A relay socket needs a front cover that receives the plug and closes over a base full of live parts. Positions are from the plug axis and the socket's back (z = 0), x across the rail.

- Plug: eight 2.36 mm pins on 17.45 mm, first at 22.5°; 8 mm post, key towards +x. The case seats at z 20.3.
- Base plate: 70 x 46.4, top z 6.6, with grooves 1.3 deep for the cover's hub and webs. Openings of 2.1 x 4.2 over its rail lips, at x -16.85, y 0 and ±14, bare the rail's edge. Its snap arms stand at x ±15.1; barb undersides at z 15.9 reach out to y ±23.15.
- Contact strips: run tops z 11.96. Pulling the plug lifts them with up to 32 N in all.
- Terminals: x ±28.75, y ±8.8 and ±19.2, with 7.2 mm square clamp plates. Under each stands a pedestal of the base, 8.6 x 7.9, top z 11.5; the strip's land on it has ears, 3 x 8.9 overall, at x ±27.9. Lugs 7 mm wide enter from the ends, the driver from the front.
- Hooks: 3 thick, swinging in the plane y = 0 about x ±27, z 11. Their 2.4 mm stubs lie in cradles of the base, 6.2 x 5.7, top z 12.
- M4 panel screws: y ±20.
- 2,000 V between circuits; V-0; no side cores.
- Yearly need: 300,000.

Insulation sets the inside. Pins on this circle have only 4.3 mm between them, so each contact gets its own chamber, divided by a central tube and 1 mm webs. These project 1.2 mm below the seat to enter the base and break the path along the joint.

PBT-GF30 V0 is injection moulded with 0.5° draft. Chambers open to the back; bays, hook slots and screw recesses open to the front, so two mould halves suffice. Windows in the face reach the snap ledges for the same reason.

The pin holes are 2.8 mm and countersunk. The 8.4 mm bore has a 2.7 mm keyway over its whole depth. Four pads seat the case at z 20.3.

Ribs end 0.1 mm above the strips and hold them down during unplugging. Bays 7.9 mm wide admit the lugs and stop the square plates turning, with 2.5 mm barriers between neighbours. Tubes round the panel holes carry the screw load to the base.

The model, in FreeCAD:

```python
"""Body."""

import FreeCAD as App
import Part
from FreeCAD import Vector
from math import radians, sin, tan

LENGTH, WIDTH, FACE = 70, 50, 19
SEAM, DECK = 4.3, 6.6  # underside and top of the base plate
DRAFT, SHUT_OFF = 0.5, 3  # degrees on walls, and where steel shuts on steel
SIDE_WALL, WALL, WEB, ROOF, SNUG, PLAY, SLACK = 1.6, 1.2, 1.0, 17.5, 0.1, 0.2, 0.3
INSIDE_Y = WIDTH / 2 - SIDE_WALL
END_CHAMFER, FIELD_D, FIELD_TOP = 1.4, 27.6, 19.5
PAD_X, PAD_Y, PAD_L, PAD_W, PAD_TOP = 10.5, 18, 5, 4.5, 20.3
GROOVE_X, GROOVE_W, GROOVE_DEPTH = 31.1, 3, 0.8
MOUNT_PITCH, MOUNT_D = 40, 4.5  # two M4 panel screws
RECESS_W, RECESS_Y, RECESS_FLOOR = 9.6, 15.5, 14
BAY_X, BAY_W, BAY_YS, SILL_X, SILL_TOP = 24.1, 7.9, (8.8, 19.2), 33.4, 8
SLOT_X, SLOT_W, TRACK_W, SHELF = 11.4, 3.5, 6.6, 12.3
WINDOW_X, WINDOW_Y, WINDOW_L, WINDOW_W = 15.1, 22.6, 4.2, 1.8
LEDGE_Y = 22.6
LEDGE_TOP = 15.8
LEDGE_H = 3.2
BARB_W = 3.4
HUB_R, KEEPER_R, SCREEN_Y = 6.4, 15, 19.6  # tube round the bore, ribs over the strips
SPIGOT_H, SPIGOT_R = 1.2, 15.5  # hub and webs reach into the base: over 5.5 of air and 6.3 of creepage between poles
PIN_CIRCLE, PIN_HOLE, BORE, KEY_W = 17.45, 2.8, 8.4, 2.7
COUNTERBORE, COUNTERBORE_DEPTH = 11, 1.2
CHANNEL = 35.4
CATCH = 1.5
LIP_W = 3.6
LIP_PITCH = 14
PIVOT_X = 27
CRADLE_L = 6.2
STRIP_T = 0.46
RUN_W = 4
FAN = 45
PEG_X = 21.4
INNER = 0
OUTER = 1
SCREW_X = 28.75
PEDESTAL_TOP = 11.5
EAR_X, EAR_L, EAR_SPAN = 27.9, 3, 8.9  # the land's ears lie under the bay's walls
PLATE_Z = PEDESTAL_TOP + STRIP_T
TERMINALS = [(end * SCREW_X, side * BAY_YS[row]) for end, side, row in [  # terminals 1 to 8
    (1, 1, INNER), (1, 1, OUTER), (-1, 1, OUTER), (-1, 1, INNER), (-1, -1, INNER), (-1, -1, OUTER), (1, -1, OUTER), (1, -1, INNER)]]


def corners(x, y):
    return [(i * x, j * y) for i in (-1, 1) for j in (-1, 1)]


def rectangle(length, width, x=0, y=0):
    """Corner points of a rectangle centred on x, y."""
    return [(x - length / 2, y - width / 2), (x + length / 2, y - width / 2),
            (x + length / 2, y + width / 2), (x - length / 2, y + width / 2)]


def band(x0, x1, width):
    """A rectangle from x0 to x1."""
    return rectangle(x1 - x0, width, (x0 + x1) / 2)


def outline(points, z, grow, radius):
    """Wire through counterclockwise points, its sides moved out by grow and its corners rounded."""
    sharp, arcs = [], []
    for i, (x, y) in enumerate(points):
        corner = Vector(x, y, z)
        u = (corner - Vector(*points[i - 1], z)).normalize()
        v = (Vector(*points[(i + 1) % len(points)], z) - corner).normalize()
        turn = u.cross(v).z
        corner = corner + (u - v) * (grow / turn)
        sharp.append(corner)
        r = radius + grow if turn > 0 else radius - grow
        reach = r * abs(turn) / (1 + u.dot(v))
        centre = corner - (u - v) * (r / abs(turn))
        arcs.append((corner - u * reach, centre + (u - v).normalize() * r, corner + v * reach))
    if not radius:
        return Part.makePolygon(sharp + sharp[:1])
    edges = []
    for i, (start, middle, end) in enumerate(arcs):
        last = arcs[i - 1][2]
        if (start - last).Length > 1e-6:  # a slot's ends have no straight part
            edges.append(Part.LineSegment(last, start).toShape())
        edges.append(Part.Arc(start, middle, end).toShape())
    return Part.Wire(edges)


def drafted(points, z0, z1, angle=DRAFT, radius=0):
    """A prism from z0 to z1 that narrows on the way; a negative angle widens it."""
    lean = abs(z1 - z0) * tan(radians(angle))
    return Part.makeLoft([outline(points, z0, 0, radius), outline(points, z1, -lean, radius)], True, True)


def drafted_round(radius, z0, z1, angle=DRAFT):
    """The same on a circle round the Z axis."""
    height = abs(z1 - z0)
    return Part.makeCone(radius, radius - height * tan(radians(angle)), height, Vector(0, 0, z0), Vector(0, 0, z1 - z0))


def around(shape, count, start=0):
    """Copies of a shape, evenly spaced round the Z axis."""
    return [shape.rotated(Vector(0, 0, 0), Vector(0, 0, 1), start + i * 360 / count) for i in range(count)]


def snap_windows():
    """Openings in the face, down to the snap ledges."""
    return [drafted(rectangle(WINDOW_L, WINDOW_W, x, y), FACE, LEDGE_TOP, SHUT_OFF) for x, y in corners(WINDOW_X, WINDOW_Y)]


def underpasses():
    """Room under the body for the pedestals, the lands' ears and the hooks' pivots."""
    ceiling = PLATE_Z + SNUG
    between_sills = drafted(rectangle(2 * (SILL_X + SNUG), LENGTH), DECK, SHELF, SHUT_OFF)
    passes = [drafted(rectangle(2 * (SCREW_X - PEG_X), 2 * (INSIDE_Y - BAY_YS[OUTER]), x, y), DECK, ceiling).common(between_sills)
              for x, y in TERMINALS]
    for bay_y in BAY_YS:
        for x, y in corners(EAR_X, bay_y):
            passes.append(drafted(rectangle(EAR_L + 4 * PLAY, EAR_SPAN + PLAY + SLACK, x, y), SEAM, ceiling))
    track = drafted(band(PIVOT_X - CRADLE_L / 2 - 0.5, LENGTH / 2 + 1, TRACK_W), DECK, SHELF, SHUT_OFF)
    return passes + around(track, 2)


def spigot():
    """The hub and the webs between the contacts; a lug on the keyway's side lets the body on one way only."""
    tip = DECK - SPIGOT_H
    parts = [drafted_round(HUB_R, DECK, tip, SHUT_OFF)]
    for angle, reach in ((0, SLOT_X - PLAY), (FAN, SPIGOT_R)):
        parts += around(drafted(band(0, reach, WEB), DECK, tip, SHUT_OFF), 4, angle)
    parts.append(drafted(band(SLOT_X - PLAY - WALL, SLOT_X - PLAY, KEY_W), DECK, tip, SHUT_OFF))
    return parts


def keyway(top, bottom):
    return drafted(band(0, COUNTERBORE, KEY_W), top, bottom).common(drafted_round(COUNTERBORE / 2, top, bottom))


body = drafted(rectangle(LENGTH, WIDTH), SEAM, FACE)
rim = [e for e in body.Edges if e.CenterOfMass.z > FACE - 0.01 and abs(e.CenterOfMass.x) > LENGTH / 2 - 1]
body = body.makeChamfer(END_CHAMFER, rim)

# the grooves' sides run on past the wall
flank = GROOVE_DEPTH / tan(radians(38))
mouth, floor = GROOVE_W / 2 + flank, GROOVE_W / 2 - flank
for x in (GROOVE_X, -GROOVE_X):
    groove = drafted([(x - mouth, -WIDTH / 2 - GROOVE_DEPTH), (x + mouth, -WIDTH / 2 - GROOVE_DEPTH),
                      (x + floor, -WIDTH / 2 + GROOVE_DEPTH), (x - floor, -WIDTH / 2 + GROOVE_DEPTH)], SEAM, FACE, -DRAFT)
    body = body.cut(around(groove, 2))

pad = drafted(rectangle(PAD_L, PAD_W), FACE, PAD_TOP, radius=0.5)
pad = pad.makeFillet(0.3, [e for e in pad.Edges if e.CenterOfMass.z > PAD_TOP - 0.01])
body = body.fuse([pad.translated(Vector(x, y, 0)) for x, y in corners(PAD_X, PAD_Y)])
body = body.fuse(Part.makeCylinder(FIELD_D / 2, FIELD_TOP - FACE, Vector(0, 0, FACE)))

# seat of the base plate, and the spigot that enters it
body = body.cut(Part.makeBox(LENGTH, 2 * INSIDE_Y, DECK - SEAM, Vector(-LENGTH / 2, -INSIDE_Y, SEAM)))
body = body.fuse(spigot()).removeSplitter()

# a chamber for each strip, walled off from the openings over the rail lips
divider, back, slot_wall, slant = sum(BAY_YS) / 2, BAY_X - WALL, SLOT_W / 2 + WALL, WEB * sin(radians(FAN))
inner = drafted([(WEB / 2 + slant, WEB / 2), (SLOT_X - slot_wall + WEB / 2, WEB / 2), (SLOT_X, slot_wall), (back, slot_wall),
                 (back, divider - WALL / 2), (divider - WALL / 2 + slant, divider - WALL / 2)], DECK, ROOF, radius=0.5)
outer = drafted([(WEB / 2, WEB / 2 + slant), (divider + WALL / 2 - slant, divider + WALL / 2), (back, divider + WALL / 2),
                 (back, INSIDE_Y), (WEB / 2, INSIDE_Y)], DECK, ROOF, radius=0.5)
hub = drafted_round(HUB_R, DECK, ROOF, -DRAFT)
post_w = MOUNT_D + 2 * WALL
post = drafted(rectangle(post_w, WIDTH - MOUNT_PITCH + post_w, 0, WIDTH / 2), DECK, ROOF, -DRAFT, post_w / 2)
chambers = [inner.cut(hub), outer.cut([hub, post])]
chambers += [chamber.mirror(Vector(0, 0, 0), Vector(0, 1, 0)) for chamber in chambers]
chambers += [chamber.mirror(Vector(0, 0, 0), Vector(1, 0, 0)) for chamber in chambers]
body = body.cut(chambers)
lip_x = CATCH / 2 + SNUG - CHANNEL / 2
body = body.fuse([drafted(rectangle(2 * WEB + 2, LIP_W + WEB, lip_x, y), DECK, ROOF, -DRAFT, 0.5) for y in (-LIP_PITCH, LIP_PITCH)])
body = body.cut([drafted(rectangle(2, LIP_W - WEB, lip_x, y), DECK, ROOF) for y in (-LIP_PITCH, LIP_PITCH)])
body = body.removeSplitter()

# ribs screen the strips from the windows, and hold them down when the plug is pulled
body = body.fuse([drafted(rectangle(2 * WINDOW_L, WALL, x, y), ROOF, SHELF) for x, y in corners(WINDOW_X, SCREEN_Y)])
body = body.fuse(around(drafted(rectangle(WALL, 2 * RUN_W + WALL, KEEPER_R), ROOF, PLATE_Z + SNUG), 4, FAN))

# recesses and holes for the panel screws
body = body.fuse(around(drafted(band(RECESS_Y - WALL, INSIDE_Y + PLAY, RECESS_W + 2 * WALL), ROOF, RECESS_FLOOR - SIDE_WALL), 2, 90))
body = body.removeSplitter()
body = body.cut([drafted(rectangle(RECESS_W, WIDTH - 2 * RECESS_Y, 0, y), FACE, RECESS_FLOOR, radius=1) for y in (-WIDTH / 2, WIDTH / 2)])
body = body.cut([Part.makeCylinder(MOUNT_D / 2, RECESS_FLOOR - DECK, Vector(0, y, DECK)) for y in (-MOUNT_PITCH / 2, MOUNT_PITCH / 2)])

# terminal bays, their sills, and the hook slots
body = body.cut([drafted(rectangle(SILL_X - BAY_X, BAY_W, x, y), FACE, DECK) for x, y in TERMINALS])
body = body.cut([drafted(rectangle(BAY_W, BAY_W, x, y), FACE, SILL_TOP) for bay_y in BAY_YS for x, y in corners(LENGTH / 2, bay_y)])
body = body.cut(around(drafted(band(SLOT_X, LENGTH / 2 + 1, SLOT_W), FIELD_TOP, DECK), 2))
body = body.cut(underpasses()).removeSplitter()

# ramped ledges for the base's snap arms
ledges = []
for x, side in corners(WINDOW_X, 1):
    ramp = [Vector(x - BARB_W / 2, side * y, z) for y, z in (
        (INSIDE_Y, LEDGE_TOP - LEDGE_H), (INSIDE_Y, ROOF), (LEDGE_Y, ROOF), (LEDGE_Y, LEDGE_TOP - WALL))]
    ledges.append(Part.Face(Part.makePolygon(ramp + ramp[:1])).extrude(Vector(BARB_W, 0, 0)))
body = body.fuse(ledges).removeSplitter()
body = body.cut(snap_windows())

# keyed bore and pin holes
seat = FIELD_TOP - COUNTERBORE_DEPTH
body = body.cut(Part.makeCylinder(COUNTERBORE / 2, COUNTERBORE_DEPTH, Vector(0, 0, seat)))
body = body.cut(Part.makeCone(BORE / 2 - 0.1, BORE / 2 + 0.3, 0.4, Vector(0, 0, seat - 0.4)))
body = body.cut(drafted_round(BORE / 2, FIELD_TOP, SEAM))
body = body.cut(keyway(seat, SEAM))
pin = Part.makeCylinder(PIN_HOLE / 2, FIELD_TOP - ROOF, Vector(PIN_CIRCLE / 2, 0, ROOF))
pin = pin.fuse(Part.makeCone(PIN_HOLE / 2, PIN_HOLE / 2 + 0.3, 0.3, Vector(PIN_CIRCLE / 2, 0, FIELD_TOP - 0.3)))
body = body.cut(around(pin, 8, 22.5))

result = body.removeSplitter()
Part.show(result)
```
